Two of these blades form one folding propeller on an inspection drone. The rotor turns anticlockwise, seen from above. Datum: the blade's pivot axis, upright, 22 mm from the rotor's axis.

- Pivot: a 7 mm post between two plates 7 mm apart, with a 0.5 mm washer on each side of the blade. The plates are 62 mm long and up to 21 mm wide, with round ends, and centred on the rotor's axis.
- The blade swings 100° each way, where it meets one of two 5.5 mm pillars between the plates, 13 mm inboard of the pivot and 6 mm to each side. Folded, both blades of a pair lie side by side.
- The motor's bell, 68 mm across on the rotor's axis, has its top 8 mm below the blade's mid-plane. Two screw heads, 5.7 mm across, stand 1.65 mm above that top, 28 mm from the rotor's axis and square to the line through the pivots. The blade must clear bell and heads, open and folded.
- Neighbouring rotors stand 600 mm apart; leave at least 50 mm between tips.
- Thrust: about 100 N from a pair at 6,300 rpm, with 3.3 N m at most.
- Outdoor use.
- 7,200 a year.

A twisted, cambered blade at 7,200 a year calls for a mould, and PA6-GF30 gives stiffness at low mass.

The tip lies 248 mm from the pivot: a 540 mm propeller, with 60 mm between neighbours. The root is a flat eye, 6 mm thick to fill the gap between the washers and 18 mm across to meet the pillars at 100°; its hole is 7.2 mm.

The blade weighs about 31 g, with its centre 112 mm from the rotor's axis. At 660 rad/s it pulls with 0.031 x 0.112 x 660² = 1.5 kN. Beside the hole 65 mm² carry that at 23 MPa on average. At the hole's edge the stress peaks at about three times that, some 70 MPa, and moist PA6-GF30 breaks at about 110 MPa. Repeated starts at that peak, and bending at full thrust, are still to be tested on a spin stand.

Seen from above, the blade is widest, 47.5 mm, near the root and narrows to 10.5 mm at the tip. The angle falls from about 19° to 7°, because the tip moves faster. The trailing edge drops gradually, so that the folded blade passes over the bell and its screw heads.

CAD program (CadQuery, mm):

```python
"""Blade CCW."""

import math
import cadquery as cq

PROP_D = 540
PIVOT_X = 22
PIVOT_D = 7
PIVOT_PLAY = 0.2
ROOT_D, ROOT_T, ROOT_L = 18, 6, 12.5
BLADE_L = PROP_D / 2 - PIVOT_X
BLADE_ROWS = ((ROOT_L, 9, 0, -9, 0, 6, 6), (18, 10.5, 0.8, -14, -1, 5.4, 3.4), (25, 12.5, 2.2, -24, -4, 4.6, 1.6), (34, 14, 3.6, -30.5, -6.8, 4.3, 1),
              (46, 15.5, 4.6, -32, -9.8, 4.1, 0.9), (64, 16, 5, -31.5, -11, 3.9, 0.9), (90, 16, 5, -28.5, -9, 3.6, 0.9), (125, 14.5, 4.4, -24, -6, 3.1, 0.9),
              (160, 12.5, 3.6, -19.5, -3.6, 2.6, 0.9), (195, 10, 2.8, -15, -1.8, 2.1, 0.9), (222, 7.5, 2, -12, -0.9, 1.7, 0.9), (239, 5.5, 1.5, -10, -0.5, 1.5, 0.9),
              (BLADE_L, 2, 1, -8.5, -0.3, 1.3, 0.9))


def blade_line(row, share, shares=(0, 0.04, 0.14, 0.3, 0.5, 0.75, 1)):
    """Points across one row from its leading edge: share 1 gives the top, 0 the camber line, -1 the underside."""
    s, y0, z0, y1, z1, thick, edge = row
    camber = 0.04 * (y0 - y1) * (1 - edge / thick)
    full = lambda f: 2.6 * math.sqrt(max(f, 0)) * (1 - f)
    return [cq.Vector(s, y0 + f * (y1 - y0), z0 + f * (z1 - z0) + 4 * camber * f * (1 - f) + share * (edge + (thick - edge) * full(f)) / 2) for f in shares]


def make_blade_ccw():
    sections = []
    for row in BLADE_ROWS:
        top, under = blade_line(row, 1), blade_line(row, -1)
        curves = [cq.Edge.makeSpline(points, parameters=[0, 0.07, 0.18, 0.33, 0.52, 0.76, 1]) for points in (top, under)]
        sections.append(cq.Wire.assembleEdges([curves[0], cq.Edge.makeLine(top[-1], under[-1]), curves[1], cq.Edge.makeLine(under[0], top[0])]))
    root = (
        cq.Workplane("XY")
        .moveTo(0, -ROOT_D / 2)
        .lineTo(ROOT_L, -ROOT_D / 2)
        .lineTo(ROOT_L, ROOT_D / 2)
        .lineTo(0, ROOT_D / 2)
        .threePointArc((-ROOT_D / 2, 0), (0, -ROOT_D / 2))
        .close()
        .moveTo(0, 0)
        .circle((PIVOT_D + PIVOT_PLAY) / 2)
        .extrude(ROOT_T / 2, both=True)
    )
    return root.union(cq.Workplane(obj=cq.Solid.makeLoft(sections)))


result = make_blade_ccw()
```
